The output of a 5:1 planetary gearbox: this part holds three planet gears and drives a coupling. Lengths count from its output end.

- Coupling hub: 45 mm bore over the first 36.5 mm, two keys 14 mm wide and 36 long, and an axial M10 screw.
- Shaft seal for 50 mm, from 38.5 to 46.5. Ball bearing 50 x 90 x 20, from 49.5 to 69.5.
- Planets: three on a 67.5 mm circle, 43.5 mm over the tips, 36 mm wide, with a 1 mm washer on each side. Their pins are 20 mm across and 53 long.
- The sun gear between them is 30 mm over its tips.
- A separate cheek closes the planets' far side. It holds the pins' other ends and a second bearing.
- Ring gear around the planets: 105 mm across its tips. Housing bore ahead of it, around the cage's wall: 104 mm.
- Peak torque 600 N m at 600 rpm, in grease. 40 a year.

Shaft and planet cage are one piece, so no joint has to pass the 600 N m. It is turned from quenched and tempered 42CrMo4, then the cage is milled. The shaft's weakest section is the keyed end. With both keyseats 5.5 mm deep a 34 mm core remains, and 16 x 600,000 / (π x 34³) gives 78 MPa.

The cage is 100 mm across, 2 mm clear of the housing. Three 47 mm pockets and a 34 mm one in the middle clear the gears and leave three posts between the planets. The posts are 38.2 mm long: gear, two washers and 0.2 mm of play. An M6 tap in each takes the cheek.

Each pin carries 600 / (3 x 0.03375) = 5.9 kN. The pins are pressed 8 mm deep into an 11 mm wall. Their seats are bored in one set-up, to 19.97 mm +0.013/0 and within 0.015 mm of place, so that the planets share the load.

The keyseats run out at the shaft's end, so the keys can go in from there.

The part in CadQuery (millimetres):

```python
"""Planet carrier."""

import cadquery as cq

TIGHT = 0.03  # a bore that grips a bearing's ring, cup or pin
JOURNAL = 0.02  # m5, over a bearing's bore; half of it is k5. Bearings on such a seat have C3 clearance
EDGE = 0.5  # lead-in on every turned edge
PITCH = {2.5: 0.45, 3: 0.5, 4: 0.7, 5: 0.8, 6: 1, 8: 1.25, 10: 1.5, 12: 1.75, 16: 2}

X_BARREL_END = 710
COLLAR_T = 27
COLLAR_PILOT = 4
SEAL_80 = (80, 100, 10)
SEAL_80_SEAT = SEAL_80[2] + 1
THRUST_BEARING = (60, 170, 39)  # stands ahead of the coupling; only its width counts here
BEARING_6210 = (50, 90, 20)  # bore, outer, width
LOCKNUT = (60, 2, 80, 18)
HOUSING_L = 240
X_HOUSING = X_BARREL_END + COLLAR_T
X_PLATE_FACE = X_HOUSING + HOUSING_L
SPACER_W = 6
X_THRUST = X_HOUSING + COLLAR_PILOT
X_SPACER = X_THRUST + THRUST_BEARING[2]
X_SLEEVE = X_SPACER + SPACER_W + 2 * THRUST_BEARING[2]
HOUSING_WALL = SEAL_80_SEAT + 2
SLEEVE_L = HOUSING_WALL
X_LOCKNUT = X_SLEEVE + SLEEVE_L
DRIVE_D = 45
DRIVE_KEY = (14, 9, 36, 5.5)
HUB_GAP = 28
HUB_L = 37
DRIVE_L = HUB_L - 0.5
X_HUB = X_LOCKNUT + LOCKNUT[3] + 1
X_HUB_END = X_HUB + 2 * HUB_L + HUB_GAP
END_SCREW = (10, 25)
END_TAP = 23
PLATE_T = 27
X_GEARBOX = X_PLATE_FACE + PLATE_T
MODULE = 1.5
SUN_TEETH = 18
PLANET_TEETH = 27
PLANETS = 3
PLANET_CIRCLE = MODULE * (SUN_TEETH + PLANET_TEETH)
NOSE_PILOT = 5
X_NOSE = X_GEARBOX - NOSE_PILOT
X_OUT_BEARING = X_NOSE + 12
CARRIER_D, CHEEK_T, SHOULDER = 100, 11, (58, 2)
PLANET_W = 36
PLANET_WASHER = (20, 35, 1)
PLANET_PIN = (20, 53)
PLANET_ROOM, SUN_ROOM, PIN_SEAT = 47, 34, 8
POST_L = PLANET_W + 2 * PLANET_WASHER[2] + 0.2
POST_PCD, CHEEK_SCREW = 78, (6, 16)
X_CARRIER = X_HUB_END - DRIVE_L
X_POSTS = X_OUT_BEARING + BEARING_6210[2] + SHOULDER[1] + CHEEK_T
X_CHEEK = X_POSTS + POST_L
CARRIER_L = X_CHEEK - X_CARRIER
CARRIER_JOURNAL = BEARING_6210[0] + JOURNAL


def turned(d, z, length):
    """A cylinder from z on, with a lead-in on its front edge."""
    return cq.Workplane("XY", origin=(0, 0, z)).circle(d / 2).extrude(length).faces("<Z").edges().chamfer(EDGE)


def tapped(d, depth):
    """Tool for a blind tapped hole that enters at the origin and runs down: the thread, the core drill and its point."""
    core = d - PITCH[d]
    floor = -depth - 3 * PITCH[d]
    return (
        cq.Workplane("XZ")
        .polyline([(0, 0), (d / 2, 0), (d / 2, -depth), (core / 2, -depth), (core / 2, floor), (0, floor - 0.3 * core)])
        .close()
        .revolve(360, (0, 0), (0, 1))
    )


z_posts = CARRIER_L - POST_L
z_cheek = z_posts - CHEEK_T
z_shoulder = z_cheek - SHOULDER[1]

# Turned body
carrier = (
    turned(DRIVE_D - 0.02, 0, DRIVE_L)
    .union(turned(CARRIER_JOURNAL, DRIVE_L, z_shoulder - DRIVE_L))
    .union(turned(SHOULDER[0], z_shoulder, SHOULDER[1]))
    .union(turned(CARRIER_D, z_cheek, CHEEK_T + POST_L).faces(">Z").edges().chamfer(EDGE))
)

# Room for the gears, which leaves the posts
posts_face = cq.Workplane("XY", origin=(0, 0, z_posts))
carrier = carrier.cut(posts_face.circle(SUN_ROOM / 2).extrude(POST_L))
carrier = carrier.cut(
    posts_face.polarArray(PLANET_CIRCLE / 2, 0, 360, PLANETS).circle(PLANET_ROOM / 2).extrude(POST_L)
)

# Keyseats, open at the shaft's end
width, height, length, seat_depth = DRIVE_KEY
keyseat = (
    cq.Workplane("YZ", origin=(DRIVE_D / 2 - seat_depth, 0, 0))
    .center(0, (length - width) / 2)
    .slot2D(length + width, width, 90)
    .extrude(height)
)
carrier = carrier.cut(keyseat).cut(keyseat.rotate((0, 0, 0), (0, 0, 1), 180))

# Seats of the planet pins
carrier = carrier.cut(
    posts_face.polarArray(PLANET_CIRCLE / 2, 0, 360, PLANETS)
    .circle((PLANET_PIN[0] - TIGHT) / 2)
    .extrude(-PIN_SEAT)
)

# Taps in the posts and in the shaft's end
post_tap = tapped(CHEEK_SCREW[0], 14).translate((POST_PCD / 2, 0, CARRIER_L))
for k in range(PLANETS):
    carrier = carrier.cut(post_tap.rotate((0, 0, 0), (0, 0, 1), (180 + 360 * k) / PLANETS))
carrier = carrier.cut(tapped(END_SCREW[0], END_TAP).rotate((0, 0, 0), (1, 0, 0), 180))

result = carrier
```
